- Shelf under the crown of a robot's head, for two push buttons and a compass.
- Datum: nose panel, centre line, and the tops of two PVC walls.
- Walls: 105 to 114 mm back, 10.5 to 15.5 mm either side.
- Buttons: M7 thread 10 mm long, nut 2 mm thick and 10 mm across flats, 99 mm back and 13 mm either side. Their flanges sit 3.5 mm above the wall tops.
- Compass: 18 × 18 × 5 mm on foam tape, its centre at least 40 mm from the axis of the scanner's motor, 40 mm back, and from the steel hinge pin, 142 mm back.
- The scanner sweeps a circle of 28 mm radius about its axis, at this height.
- A hand may push a button with 30 N.
- One robot a year.

Buttons and compass both lie ahead of the walls, so the shelf is a cantilever. It is milled from 5 mm PVC and cemented on. The button's thread still has room for its nut.

Shallow seats, 1.5 mm deep, locate it on the wall tops and bring its upper face to 3.5 mm. A 30 N push acts 10.5 mm ahead of the seats' middle. Each button is in line with one wall, whose seat of 5 × 9 mm has a modulus of 67.5 mm³, so the cement sees up to 315/67.5 = 4.7 MPa.

The shelf starts 72 mm back, 4 mm clear of the scanner's circle. That leaves a place for the compass 83 mm back, 43 mm from the motor's axis and 59 mm from the hinge pin.

The 38 mm width just holds the nuts, whose corners reach 18.8 mm out. The button holes are 7.2 mm.

The model, in FreeCAD:

```python
"""Crown bridge. Holds the buttons under the crown slot, and the compass far from motors and steel. Drawn underside up: its upper face lies on z = 0, and the wall tops meet it at z = 3.5."""

import FreeCAD as App
import Part
from FreeCAD import Vector

BOARD = 5  # thickness of the shelf and of the walls
GLUE_GAP = 0.1  # a notch is so much wider than what is cemented into it
RELIEF_R = 1.6  # clears the router's radius out of inside corners
SPINE_IN = 10.5  # inner face of a wall
SPINE_OUT = SPINE_IN + BOARD
CROWN_X = 99
CROWN_BUTTON_Y = 13
FOREHEAD_GROOVE = 1.5
WALL_START = 105
WALL_HORN = 114
BRIDGE_START = 72
BRIDGE_W = 38
BUTTON_HOLE = 7.2
SIDES = (-1, 1)  # left, right


def box(x0, x1, y0, y1, z, height, radius=0):
    solid = Part.makeBox(x1 - x0, y1 - y0, height, Vector(x0, y0, z))
    if radius:
        upright = [e for e in solid.Edges if e.BoundBox.ZLength > height / 2]
        solid = solid.makeFillet(radius, upright)
    return solid


def reliefs(z, height, *corners):
    """Round reliefs at inside corners; each corner comes with the diagonal that points into the open."""
    return [
        Part.makeCylinder(RELIEF_R, height, Vector(x + dx * RELIEF_R * 0.65, y + dy * RELIEF_R * 0.65, z))
        for x, y, dx, dy in corners
    ]


def mortise(x0, x1, y0, y1, z, depth):
    """A notch or mortise with its play for cement and its four reliefs."""
    x0, x1, y0, y1 = x0 - GLUE_GAP / 2, x1 + GLUE_GAP / 2, y0 - GLUE_GAP / 2, y1 + GLUE_GAP / 2
    corners = ((x0, y0, 1, 1), (x1, y0, -1, 1), (x0, y1, 1, -1), (x1, y1, -1, -1))
    return box(x0, x1, y0, y1, z, depth).multiFuse(reliefs(z, depth, *corners)).removeSplitter()


def holes(part, places, diameter):
    """Through holes in the part that is being built."""
    for x, y in places:
        part = part.cut(Part.makeCylinder(diameter / 2, BOARD + 2, Vector(x, y, -1)))
    return part


def bridge_seats():
    return [
        mortise(WALL_START, WALL_HORN + BOARD, y, y + BOARD, BOARD - FOREHEAD_GROOVE, FOREHEAD_GROOVE)
        for y in (-SPINE_OUT, SPINE_IN)
    ]


bridge = box(BRIDGE_START, WALL_HORN, -BRIDGE_W / 2, BRIDGE_W / 2, 0, BOARD, 3)
for seat in bridge_seats():
    bridge = bridge.cut(seat)
bridge = holes(bridge, [(CROWN_X, side * CROWN_BUTTON_Y) for side in SIDES], BUTTON_HOLE)

result = bridge.removeSplitter()
Part.show(result)
```
